A small walking toy moves by wheels that roll forward and lock backward. Design the hub for its right-hand wheels. Axial sizes are from the wheel's middle plane.
- Tyre: soft rubbery ring, 5 mm wide, 9.35 bore, 14.4 outside.
- Axle: fixed steel pin, 2 mm.
- Posts round the axle, 4.4 across, come to within 2.85 on both sides.
- The slot is 5.7 wide. On the body side a recess, 9.1 across, reaches 4.35.
- A sprung pawl, 1.4 wide and centred at 3.4 on the body side, drops to a radius of 3.8.
- Seen from the body side, the wheel rolls anticlockwise.
- Lost motion before it locks: under 2 mm at the tread.
- Locking load: 4.2 N at the tread.
- Dry running, household dust.
- 400,000 a year.

Lost motion sets the tooth count. With 24 teeth one pitch is 15°, or 1.9 mm at the tread. The ratchet is 8.4 mm across with teeth 0.5 deep, steep on the locking side and ramped on the other. It stands 1.5 mm off the hub's body side, where it meets the pawl over 1.3 mm. The pawl reaches 0.4 mm into the teeth, so the locking load is 4.2 x 7.2/4 = 7.6 N on 0.52 mm², or 15 MPa.

Acetal bears that and runs dry on steel, and moulding forms the ratchet and hub in one shot.

The rim is 9.6 mm across, so the tyre is stretched by 0.25 and grips without glue. The bore is 2.1. A boss round it, 5.35 long, leaves 0.35 of end play between the posts and keeps the wide faces from rubbing. The ratchet's 5 mm bore clears the post that reaches into it. The outer side is hollowed to save material.

The model, in build123d:

```python
"""Right wheel hub."""

import math
from build123d import *

RIB = 1.2
SEAM = 0.1  # the cone that chamfers the bore runs on this far past its wall
PLAY = 0.2  # running fits, on the diameter
LEAD = 0.3  # the chamfer on the rim and the bore
POST_D = 4.4
WHEEL_W = 5
WHEEL_GAP = 0.35
HUB_D = 9.6
HUB_WEB = 1.6
AXLE_D = 2
RATCHET_TEETH, RATCHET_D, RATCHET_DEPTH, RATCHET_BORE, RATCHET_W = 24, 8.4, 0.5, 5, 1.5  # on the hub's inner side; under 2 of lost motion at the tread
PAWL_AT = 20
FOOT, HEAD = (Align.CENTER, Align.CENTER, Align.MIN), (Align.CENTER, Align.CENTER, Align.MAX)


def polar(radius, angle, centre=(0, 0)):
    return centre[0] + radius * math.cos(math.radians(angle)), centre[1] + radius * math.sin(math.radians(angle))


def lead_in(d, size=LEAD):
    """Chamfers the mouth of a hole that starts on the work plane."""
    Cone(d / 2 + size, d / 2 - SEAM, size + SEAM, align=FOOT, mode=Mode.SUBTRACT)


def bore(d, depth):
    """A plain hole with a chamfered mouth."""
    Cylinder(d / 2, depth, align=FOOT, mode=Mode.SUBTRACT)
    lead_in(d)


def hanging(x, y, z):
    """A work plane that looks down."""
    return Plane((x, y, z), x_dir=(1, 0, 0), z_dir=(0, 0, -1))


side = 1

pitch, root = 360 / RATCHET_TEETH, RATCHET_D / 2 - RATCHET_DEPTH
tooth = ((root, 0), (root, pitch / 8), (RATCHET_D / 2, pitch / 8), (RATCHET_D / 2, pitch / 4))  # gap, steep face, land; the ramp follows
with BuildPart() as hub:
    Cylinder(HUB_D / 2, WHEEL_W)
    chamfer(hub.edges().filter_by(GeomType.CIRCLE), LEAD)
    with Locations((0, 0, -HUB_WEB / 2)):
        Cylinder(HUB_D / 2 - RIB, WHEEL_W, align=HEAD, mode=Mode.SUBTRACT)
    Cylinder(POST_D / 2, WHEEL_W + WHEEL_GAP)
    with BuildSketch(Plane.XY.offset(WHEEL_W / 2)):
        Polygon(*[polar(r, 90 + PAWL_AT + a + k * pitch - pitch / 12) for k in range(RATCHET_TEETH) for r, a in tooth], align=None)
        Circle(RATCHET_BORE / 2, mode=Mode.SUBTRACT)
    extrude(amount=RATCHET_W)
    with Locations(Location((0, 0, -(WHEEL_W + WHEEL_GAP) / 2)), hanging(0, 0, (WHEEL_W + WHEEL_GAP) / 2)):
        bore(AXLE_D + PLAY / 2, WHEEL_W)
    if side < 0:
        mirror(about=Plane.XY, mode=Mode.REPLACE)

result = hub.part
```
